Two million of these a year form the outer contacts of a 10x38 fuse link. Sprung holder clips grip each one from the side and feed it 4 A.

It fits over a tinned copper sleeve with a flat, windowed end, which is the datum. The sleeve is 9.7 ±0.05 mm across, with a 1.4 mm corner radius, and is straight from 1.4 to 5.9 mm. Its rim then turns inward and ends at 6.6 mm. Behind it is a 9.1 mm ceramic tube with a groove that ends 7.4 mm from the datum; cover that too.

In place, the contact must measure 10.3 ±0.1 mm across and at most 10.5 mm long. The sleeves' flat ends are 37.4 mm apart, and the link is 38 ±0.6 mm overall.

The fuse is already full of sand when the second one goes on, so no heat is allowed. An arc can push it off with 72 N, and the ends may warm by 110 K.

With no heat allowed, the cap is held by a press fit alone. It is copper like its sleeve, but the ceramic beneath grows less, so warming by 110 K takes nearly half of its grip. The cup is drawn from 0.35 mm strip, ironed to size and silver plated, since silver keeps a good contact under the clips even when tarnished.

The bore is 9.6 mm, 0.1 mm under the sleeve. The wall yields, so the grip is set by the copper's strength: about 400 N cold and 200 N hot over the 4.5 mm seat, against 72 N. The cap must stay hard from drawing, because soft copper would lose nearly all of its grip when hot. The seat, 10.2 mm outside when free, grows to 10.3 mm.

Past the seat the wall opens by 0.1 mm, so the 9.7 mm mouth leads the cap onto the sleeve. At 8.4 mm long, the cap covers the groove. The 0.35 mm floor brings the link to 38.1 mm, which is within its limits. The inside corner of 1.4 mm matches the sleeve and draws easily.

The nose, the first 2.2 mm, is as wide as the seat, so that it too grows to 10.3 mm. Drawing thins the wall here by a sixth and ironing can't thicken it. From 0.3 mm strip the nose would keep only 0.25 mm, so on a 9.65 mm sleeve it would measure 10.15 mm and miss the lower limit by 0.05 mm. That is why the strip is 0.35 mm, with the seat ironed to 0.3 mm. The nose then keeps 0.29 mm, which the model rounds to the seat's 0.3 mm, and measures 10.23 mm on a 9.65 mm sleeve.

The model, in build123d:

```python
"""End cap. Z = 0 is the outside of its floor and the mouth faces +Z; the datum, the sleeve's flat end, lies at z = 0.35."""

from build123d import *

CAP_D = 10.3
CAP_L = 8.4
CAP_R = 1.7
STRIP = 0.35  # the floor keeps it; drawing thins the nose to 0.29, where 0.3 strip would leave 0.25
SHEET = 0.3  # the ironed wall, and the sleeve's
TUBE_D = CAP_D - 4 * SHEET
INNER_GRIP = 0.05
CAP_GRIP = 0.05  # 0.1 once the ceramic tube has stretched the sleeve
INNER_D = TUBE_D - INNER_GRIP + 2 * SHEET
SEAT_D = INNER_D - CAP_GRIP + 2 * SHEET
SEAT_L = 6
SEAT_Z = STRIP + SEAT_L  # from here the end cap opens toward its mouth
INNER_R = CAP_R - SHEET

with BuildPart() as cap:
    with BuildSketch(Plane.XZ) as section:
        with BuildLine():
            Polyline((0, 0), (SEAT_D / 2, 0), (SEAT_D / 2, SEAT_Z), (CAP_D / 2, CAP_L),
                     (CAP_D / 2 - SHEET, CAP_L), (SEAT_D / 2 - SHEET, SEAT_Z), (SEAT_D / 2 - SHEET, STRIP), (0, STRIP), close=True)
        make_face()
        fillet(section.vertices().group_by(Axis.Y)[1].sort_by(Axis.X)[-1], INNER_R)
        fillet(section.vertices().group_by(Axis.Y)[0].sort_by(Axis.X)[-1], CAP_R)
    revolve(axis=Axis.Z)

result = cap.part
```
